- Upper skin of a small drone's body. It ties the frame tubes together and leaves room for four swinging arms.
- Datum: body centre, plate underside. The arms lie along +x, -x, +y and -y.
- Frame tubes, 12.7 mm square, touch the underside. Their centre lines run 13.65 mm either side of each arm axis, out to 63.5 mm. The two along y run right through; the four along x stop against them, 20 mm from the centre. A lower skin of the same sheet covers the tubes' other side.
- M4 screws pass through the tubes 51 mm out, on those centre lines.
- Each arm is a 12.7 mm square tube, 14.2 mm wide over its bush flanges, which stay below the datum. It hinges 57.5 mm out, 6.35 mm below the datum. Its tail ends 6.35 mm behind the hinge. As the arm droops to 60°, a tail corner rises up to 2.6 mm above the datum.
- A 4 mm sleeve turns upright at the centre.
- From above, a key must reach four screws with 3.8 mm heads at x ±29, y ±4.6.
- Load: about 60 N at each hinge in a hard landing.
- Two a year, for dry indoor use.

This skin holds the tubes square in its own plane. Along y the through tubes carry the bending. Along x the tubes stop 20 mm out, and there the two skins carry it, 13.9 mm apart: 60 N at 37.5 mm makes 2,250 N mm, or about 160 N in each skin. Over the 58 mm of sheet beside the window that is under 3 MPa, against a yield of about 275 MPa. Aluminium 6061-T6 sheet of 1.21 mm does both jobs, and laser cutting gives the whole outline without tooling.

- **Outline:** a 90 mm square, turned 45°, joins four forks 40 mm wide. Its edges brace each fork against the next.
- **Slots:** the tail corner rises through the plate, so each fork is open. At 14.6 mm wide, a slot leaves the 12.7 mm tail 0.95 mm a side. Its root at 48.7 mm stays 2.4 mm behind the level arm's tail.
- **Holes:** eight of 4.5 mm clear the M4 screws, and 4.3 mm at the centre clears the turning sleeve. Four more of 4 mm lie 44.3 mm out.
- **Windows:** four openings save weight, and two of them let the key and screw heads through. The webs between them are 7.6 mm wide and run diagonally between the arms.

The part in FreeCAD (millimetres):

```python
"""Top plate."""

import FreeCAD as App
import Part
from FreeCAD import Vector

TUBE = 12.7
SHEET = 1.21
M4_CLEAR = 4.5
HEADING = 45
FORK_TIP = 63.5
FORK_GAP = 14.6
FORK_Y = (FORK_GAP + TUBE) / 2
FORK_HALF = FORK_GAP / 2 + TUBE
DECK = 90
NOTCH_R = 48.7
BOLT_R = 51
SPARE_R, SPARE_D = 44.3, 4
WINDOW_IN, WINDOW_OUT, WINDOW_CUT, WINDOW_R = 3.8, 26.8, 4.5, 2.5
SLEEVE_CLEAR = 4.3

ORIGIN = Vector(0, 0, 0)
Z = Vector(0, 0, 1)


def centred_box(length, width):
    """Sheet-thick box centred on the Z axis."""
    return Part.makeBox(length, width, SHEET, Vector(-length / 2, -width / 2, 0))


def polar(shape, start=0):
    """Four copies of a shape around the Z axis."""
    return [shape.rotated(ORIGIN, Z, start + 90 * i) for i in range(4)]


def deck_outline(notch):
    """Outline and bolt holes: a square deck with a fork at each corner."""
    deck = centred_box(DECK, DECK).rotated(ORIGIN, Z, 45)
    deck = deck.multiFuse([
        centred_box(2 * FORK_TIP, 2 * FORK_HALF),
        centred_box(2 * FORK_HALF, 2 * FORK_TIP),
    ]).removeSplitter()
    cutters = polar(Part.makeBox(FORK_TIP, FORK_GAP, SHEET, Vector(notch, -FORK_GAP / 2, 0)))
    for y in (FORK_Y, -FORK_Y):
        cutters += polar(Part.makeCylinder(M4_CLEAR / 2, SHEET, Vector(BOLT_R, y, 0)))
    return deck.cut(cutters)


near, far, cut = WINDOW_IN, WINDOW_OUT, WINDOW_IN + WINDOW_CUT
points = [(cut, near), (far, near), (far, far), (near, far), (near, cut), (cut, near)]
outline = Part.makePolygon([Vector(x, y, 0) for x, y in points])
window = Part.Face(outline).extrude(Vector(0, 0, SHEET))
window = window.makeFillet(WINDOW_R, [e for e in window.Edges if e.BoundBox.ZLength > SHEET / 2])

openings = polar(window, -HEADING)
openings += polar(Part.makeCylinder(SPARE_D / 2, SHEET, Vector(SPARE_R, 0, 0)))
openings.append(Part.makeCylinder(SLEEVE_CLEAR / 2, SHEET))
plate = deck_outline(NOTCH_R).cut(openings).removeSplitter()

result = plate
Part.show(result)
```
